- Front tie of a toy crane's hook block. It holds three bricks side by side: one stud of the left brick, two of the middle one and one of the right.
- The four studs stand in a row at 8 mm pitch, 4.84 mm across and 1.7 mm high.
- The load hangs on the middle brick. Up to 0.75 N passes through this piece to the outer two, along the bricks' faces and square to the row of studs.
- Nothing is built on its outer face, which pupils grasp and which should not catch on things.
- It follows the blocks' standard plate height of 3.2 mm and comes off again by hand.
- Yearly need: 100,000.

Nothing mounts on the front, so the face is plain, with its edges rounded by 0.3 mm for fingers. All the work is done underneath.

There, a room 4.8 mm wide takes the four studs with 0.04 mm of squeeze. The 0.75 N acts square to the row, so the long walls, 1.5 mm thick, pass it from the middle studs to the outer ones. Three pegs, 3.2 mm thick, stand between the studs and hold them lengthwise.

The piece is 31.8 x 7.8 mm, just under four pitches by one, so neighbours on the grid do not jam. The room is 2.2 mm deep, which leaves 0.5 mm over the studs and a 1 mm roof within the 3.2 mm height.

Injection-moulded ABS suits it: stiff enough to tie, springy enough to grip repeatedly. The outer sides have 0.5 degrees of draft, the gripping faces none.

The model, in FreeCAD:

```python
"""Tile 1x4."""

import math

import FreeCAD as App
import Part
from FreeCAD import Vector

DRAFT = 0.5
LEAD_IN = 0.3
PITCH = 8
GAP = 0.2  # between neighbouring pieces
PLATE_H = 3.2
ROOF = 1.0
SOCKET = 4.8  # between the walls, tubes and pegs under a brick


def sockets(long, depth):
    """The room under a brick or plate: studs are gripped between its walls and its pegs."""
    length = (long - 1) * PITCH + SOCKET
    room = Part.makeBox(length, SOCKET, depth, Vector(-length / 2, -SOCKET / 2, 0))
    pegs = [
        Part.makeCylinder((PITCH - SOCKET) / 2, depth, Vector((i - (long - 2) / 2) * PITCH, 0, 0))
        for i in range(long - 1)
    ]
    return room.cut(pegs)


def rectangle(length, width, z):
    x, y = length / 2, width / 2
    return Part.makePolygon([
        Vector(-x, -y, z),
        Vector(x, -y, z),
        Vector(x, y, z),
        Vector(-x, y, z),
        Vector(-x, -y, z),
    ])


def blank(long, wide, height):
    length, width = long * PITCH - GAP, wide * PITCH - GAP
    inset = height * math.tan(math.radians(DRAFT))
    bottom = rectangle(length, width, 0)
    top = rectangle(length - 2 * inset, width - 2 * inset, height)
    return Part.makeLoft([bottom, top], True, True)


tile = blank(4, 1, PLATE_H)
top_edges = [e for e in tile.Edges if e.CenterOfMass.z > PLATE_H - 0.01]
tile = tile.makeFillet(LEAD_IN, top_edges)
tile = tile.cut(sockets(4, PLATE_H - ROOF))

result = tile
Part.show(result)
```
